Four motor cables leave a robot's closed iron column through one window. This part closes the window and holds the four cable glands.

From the window's centre: the opening is 58 wide and 50 high, with 8 mm corners, in a machined pad of 92 × 72. M5 threads stand at ±37 across and ±27 up. A flat seal, 1.2 mm thick when squeezed, goes under the part.

The glands are M16 × 1.5 with threads 8 mm long and a hexagon of 19 mm, 22 over its corners. They take leads of 9, 9, 6 and 6 mm. The arm is hosed down, and someone will tug on the cables. One per robot, 300 robots a year.

The threads of the glands are longer than any sensible plate, so their ends must fall inside the window. I set them at ±16 and ±14. Their outer edges then reach 24 and 22 mm from the centre, inside the opening's 29 and 25. At 28 mm apart the hexagons still have 6 mm between their corners.

5 mm of S235 gives each M16 thread a little over three turns, enough for a hand's tug, and lets the glands screw straight in without nuts.

The outline is 88 × 68 with 7 mm corners. The seal gets 15 mm at the sides and 9 at top and bottom. Four Ø5.5 holes take the screws.

The plate is laser cut and tapped in a jig, then powder coated with its threads masked.

The part in CadQuery (millimetres):

```python
"""Gland plate."""

import cadquery as cq

CLEAR = {3: 3.4, 4: 4.5, 5: 5.5, 6: 6.6, 8: 9, 10: 11, 12: 13.5, 14: 15.5}

GLAND_PLATE = (88, 68, 7)
GLAND_PLATE_THICK = 5
GLAND_THREAD = 16
GLAND_SPOTS, GLAND_PLATE_SPOTS = ([(sx * u, sy * v) for sx in (-1, 1) for sy in (-1, 1)] for u, v in ((16, 14), (37, 27)))

long, wide, corner = GLAND_PLATE

plate = (
    cq.Workplane("XY")
    .rect(long, wide)
    .extrude(GLAND_PLATE_THICK)
    .edges("|Z")
    .fillet(corner)
)
plate = (
    plate.faces(">Z")
    .workplane(origin=(0, 0, GLAND_PLATE_THICK))
    .pushPoints(GLAND_PLATE_SPOTS)
    .hole(CLEAR[5])
)

# gland threads
plate = (
    plate.faces(">Z")
    .workplane(origin=(0, 0, GLAND_PLATE_THICK))
    .pushPoints(GLAND_SPOTS)
    .hole(GLAND_THREAD)
)

result = plate
```
